Output shaft of a powered exoskeleton knee. Datum: the outer end of the gearbox's hollow output; distances run outward along the knee axis.

- Hollow output: bore 12 H8, from -52 to 0, keyway for a 4 x 4 x 45 key. The shaft goes in from outside and is secured from inside.
- Angle sensor: 6 mm bore with a flat 2 mm off centre, from -67 to -62.
- Stop ring, -1 to 4: its track lies between radii 16.2 and 22 mm, from 27 degrees ahead of the thigh's line to 147 behind. Travel must end 2 degrees beyond 0 and 120.
- Cover ring on the shaft, 4.5 to 6, bore 22.3.
- Shank fork on an 8 mm fore-and-aft pin at 15.5: gap 14 mm, floor 16 mm wide and 10 mm below the pin. It tilts 5 degrees each way, then stops.
- Loads: 25 N m drive, 67 N m on the stop, 21 N m sideways.
- Four a year.

Drive, stop and shank joint meet here, and a one-piece shaft leaves no joint between them to work loose. I turn it from 42CrMo4 and mill the rest.

The shank is 11.97 mm. Behind the 2.5 mm keyseat a 9.5 mm core remains: 25 N m makes 148 MPa of shear. If the core also took all the sideways bending, the equivalent stress would be about 360 MPa, which heat-treated 42CrMo4 carries.

An M10 x 1 thread inside draws the flange against the output. Beyond it, a 5.97 mm end with a flat drives the sensor.

The flange carries a lobe 50 degrees wide. The track spans 174, so 124 remain: the 120 of travel and 2 at each end. Stop load bypasses the gears. The flange is 4.5 mm thick and holds the cover ring just off the stop ring.

The head is a 13.8 mm tongue with the pin hole across it. A flat 9.27 mm below the pin meets the fork's floor at 5 degrees, either way.

CAD program (FreeCAD, mm):

```python
"""Knee shaft. Its head is the tongue of the play joint; the flat under it ends the play both ways."""

import FreeCAD as App
import Part
from FreeCAD import Vector
from math import asin, cos, degrees, radians, sin

KNEE_PLAY = 5


class KNEE:
    depth = 48
    bore, key, key_length, seat_depth, proud = 12, 4, 45, 2.5, 1
    plate, plate_u = 5, 200
    disc_t, hub, boss, lobe = 1.5, 4.5, 27, 43
    thread, washer, nut = 10, (10.5, 20, 2), (16, 5)


SHAFT_PLAY, SHAFT_TIP, RELIEF, HEAD_D, KEY_GAP = 0.03, 1.5, 2, 22, 3  # stub shafts
LOBE_ANGLE = 50
LOBE_ROOT = 2.6
POT_SHAFT = 6
POT_FLAT = 2
BRACKET_RISE = 13
KNEE.case_u = KNEE.plate_u + KNEE.plate
KNEE.face_u = KNEE.case_u + KNEE.depth
KNEE.hub_u = KNEE.face_u + KNEE.proud
KNEE.flange_u = KNEE.hub_u + KNEE.hub
KNEE.head_u = KNEE.flange_u + KNEE.disc_t
KNEE.tip_u = KNEE.plate_u - BRACKET_RISE + 0.5
KNEE.stub = KNEE.plate_u - KNEE.nut[1] - SHAFT_TIP - KNEE.tip_u
PIN_D = 8
BUSH_FLANGE_T = 1
EAR_R, EAR_T, SIDE_PLAY = 8, 7, 0.1
FORK_SPAN = 30
TONGUE_HALF = 9.5
PLAY_FLOOR = 10
PLAY_U = KNEE.head_u + TONGUE_HALF


def polar(r, angle):
    return Vector(r * cos(radians(angle)), r * sin(radians(angle)), 0)


def lathe_section(points):
    """Half a section about Z from (diameter, z) points."""
    corners = [Vector(d / 2, 0, z) for d, z in points]
    return Part.Face(Part.makePolygon(corners + corners[:1]))


def flange_section(drive):
    """Round boss with the stop lobe towards -Y, its roots rounded."""
    boss, lobe = drive.boss / 2, drive.lobe / 2
    side = 270 + LOBE_ANGLE / 2
    turn = degrees(asin(LOBE_ROOT / (boss + LOBE_ROOT)))
    tip = polar(lobe, side)
    root_out = polar((boss + LOBE_ROOT) * cos(radians(turn)), side)
    root_mid = polar(boss + LOBE_ROOT, side + turn) + polar(LOBE_ROOT, side + 225 + turn / 2)
    root_in = polar(boss, side + turn)

    def other(p):
        return Vector(-p.x, p.y, p.z)

    curves = [
        Part.LineSegment(root_out, tip),
        Part.Arc(tip, Vector(0, -lobe, 0), other(tip)),
        Part.LineSegment(other(tip), other(root_out)),
        Part.Arc(other(root_out), other(root_mid), other(root_in)),
        Part.Arc(other(root_in), Vector(0, boss, 0), root_in),
        Part.Arc(root_in, root_mid, root_out),
    ]
    return Part.Face(Part.Wire([c.toShape() for c in curves]))


def shaft_outline(drive):
    """(diameter, z) from the potentiometer's end at z = 0 to the flange's inner face."""
    shoulder, length, d = drive.plate_u + drive.washer[2] + 0.5 - drive.tip_u, drive.hub_u - drive.tip_u, drive.bore - SHAFT_PLAY
    stub, root = POT_SHAFT - SHAFT_PLAY, drive.thread - 1.4
    return [(stub - 0.6, 0), (stub, 0.3), (stub, drive.stub), (root, drive.stub), (drive.thread, drive.stub + 0.7), (drive.thread, shoulder - RELIEF), (root, shoulder - RELIEF), (root, shoulder),
            (d - 1, shoulder), (d, shoulder + 0.5), (d, length)]


def key_middle(drive):
    return drive.hub_u - drive.tip_u - KEY_GAP - drive.key_length / 2


def key_seat(drive):
    """Round-ended key, laid along Z on the floor of its seat."""
    r, floor = drive.key / 2, drive.bore / 2 - drive.seat_depth
    half, middle = drive.key_length / 2, key_middle(drive)
    low, high = middle - half + r, middle + half - r
    curves = [
        Part.LineSegment(Vector(r, floor, low), Vector(r, floor, high)),
        Part.Arc(Vector(r, floor, high), Vector(0, floor, middle + half), Vector(-r, floor, high)),
        Part.LineSegment(Vector(-r, floor, high), Vector(-r, floor, low)),
        Part.Arc(Vector(-r, floor, low), Vector(0, floor, middle - half), Vector(r, floor, low)),
    ]
    return Part.Face(Part.Wire([c.toShape() for c in curves])).extrude(Vector(0, drive.key, 0))


def stub_shaft(drive):
    """Keyed shaft in one piece with its flange and stop lobe, with a fine thread for its nut and a flatted end for the potentiometer."""
    outline = shaft_outline(drive)
    length = outline[-1][1]
    shaft = lathe_section([(0, 0), *outline, (0, length)]).revolve(Vector(0, 0, 0), Vector(0, 0, 1), 360)
    flange = flange_section(drive).extrude(Vector(0, 0, drive.hub)).translated(Vector(0, 0, length))
    shaft = shaft.fuse(flange).removeSplitter()
    flat = Part.makeBox(POT_SHAFT, POT_SHAFT, drive.stub, Vector(-POT_SHAFT / 2, POT_FLAT, 0))
    return shaft.cut(key_seat(drive)).cut(flat)


TONGUE_WIDTH = FORK_SPAN - 2 * (EAR_T + BUSH_FLANGE_T + SIDE_PLAY)
TONGUE_FLAT = PLAY_FLOOR * cos(radians(KNEE_PLAY)) - EAR_R * sin(radians(KNEE_PLAY))

head = Part.makeCylinder(HEAD_D / 2, KNEE.disc_t + 2 * TONGUE_HALF, Vector(0, 0, KNEE.flange_u - KNEE.tip_u))
shaft = stub_shaft(KNEE).fuse(head).removeSplitter()

play_z = PLAY_U - KNEE.tip_u
for x, y in [(-TONGUE_WIDTH / 2 - HEAD_D, -HEAD_D / 2), (TONGUE_WIDTH / 2, -HEAD_D / 2), (-HEAD_D / 2, -TONGUE_FLAT - HEAD_D)]:
    shaft = shaft.cut(Part.makeBox(HEAD_D, HEAD_D, 2 * TONGUE_HALF, Vector(x, y, play_z - TONGUE_HALF)))
shaft = shaft.cut(Part.makeCylinder(PIN_D / 2, HEAD_D, Vector(-HEAD_D / 2, 0, play_z), Vector(1, 0, 0)))

result = shaft.removeSplitter()
Part.show(result)
```
